A 9 kg battery pack, 238 mm wide, 150 mm front to back and 160 mm high, with edges rounded to 4 mm, stands on the steel floor of a delivery robot. This part keeps it from sliding forward or back; a strap 30 mm wide over the pack holds it down and sideways. The strap's feet use two M5 threads in the floor, 137 mm to each side of the pack's centre and 17 mm ahead of it. A post stands 81 mm ahead of the centre and a bracket 79 mm behind it. Allow for braking at up to 5.4 m/s². A deck lies 235 mm above the floor, so for replacement the pack leaves by the back, once the strap and the bracket are off. 200 robots are built each year.

Braking pushes the pack with 9 × 5.4 = 49 N, which is little; the tight limit is the room in front and behind. Thin steel wins there. I cut the part from 2 mm sheet and bend up two lips, 151 mm apart inside, so the pack has 0.5 mm of play at each end. Over the lips the tray is 155 mm long, which leaves 3.5 mm to the post and 1.5 mm to the bracket.

The lips stand 18 mm above the tray's floor, past the pack's rounded edge, yet the pack lifts over them easily, with about 70 mm free under the deck. Even with all 49 N at the top of one lip, 238 mm wide, bending is under 6 MPa.

The tray needs no fixings of its own. Two ears, as wide as the strap, reach out under the strap's feet with 5.5 mm holes, so the same two screws hold both. The sheet is zinc plated.

CAD program (build123d, mm):

```python
"""Battery tray."""

from build123d import *

CLEAR = {3: 3.4, 4: 4.5, 5: 5.5, 6: 6.6}
SHEET_T, BEND_R = 2, 2
BATTERY, BATTERY_Y, STRAP_Y, STRAP_W, STRAP_HOLE_X, STRAP_END, TRAY_LIP = (238, 150, 160), 121, 104, 30, 137, 148, 20
CUT = Mode.SUBTRACT


def circles(points, d, mode=CUT):
    with Locations(*points):
        Circle(d / 2, mode=mode)


def grid(centre, pitch):
    """The corners of a rectangular hole pattern; a pitch of 0 gives a pair."""
    return sorted({(centre[0] + i * pitch[0] / 2, centre[1] + j * pitch[1] / 2) for i in (-1, 1) for j in (-1, 1)})


def grown(size, by):
    return (size[0] + 2 * by, size[1] + 2 * by, *(r + by for r in size[2:]))


def rounded(size, centre, gap=0):
    with BuildSketch() as sketch:
        with Locations(centre):
            RectangleRounded(*grown(size, gap))
    return sketch.sketch


STRAP_HOLES = grid((0, STRAP_Y), (2 * STRAP_HOLE_X, 0))


def folded(*middle, thick=SHEET_T, radius=BEND_R):
    """The edge of a bent sheet, from the corners of its middle line."""
    with BuildSketch() as sketch:
        with BuildLine():
            FilletPolyline(*middle, radius=radius + thick / 2)
        trace(line_width=thick)
    return sketch.sketch


HALF_T = SHEET_T / 2
TRAY_FOLD = [(s * (BATTERY[1] / 2 + 0.5 + HALF_T), z) for s, z in ((-1, TRAY_LIP), (-1, HALF_T), (1, HALF_T), (1, TRAY_LIP))]


def tray_ears():
    with BuildSketch() as sketch:
        add(rounded((2 * STRAP_END, STRAP_W, 3), (0, STRAP_Y - BATTERY_Y)))
        circles([(x, y - BATTERY_Y) for x, y in STRAP_HOLES], CLEAR[5])
    return sketch.sketch


with BuildPart() as part:
    extrude(Plane.YZ * folded(*TRAY_FOLD), BATTERY[0] / 2, both=True)
    extrude(tray_ears(), SHEET_T)

result = part.part
```
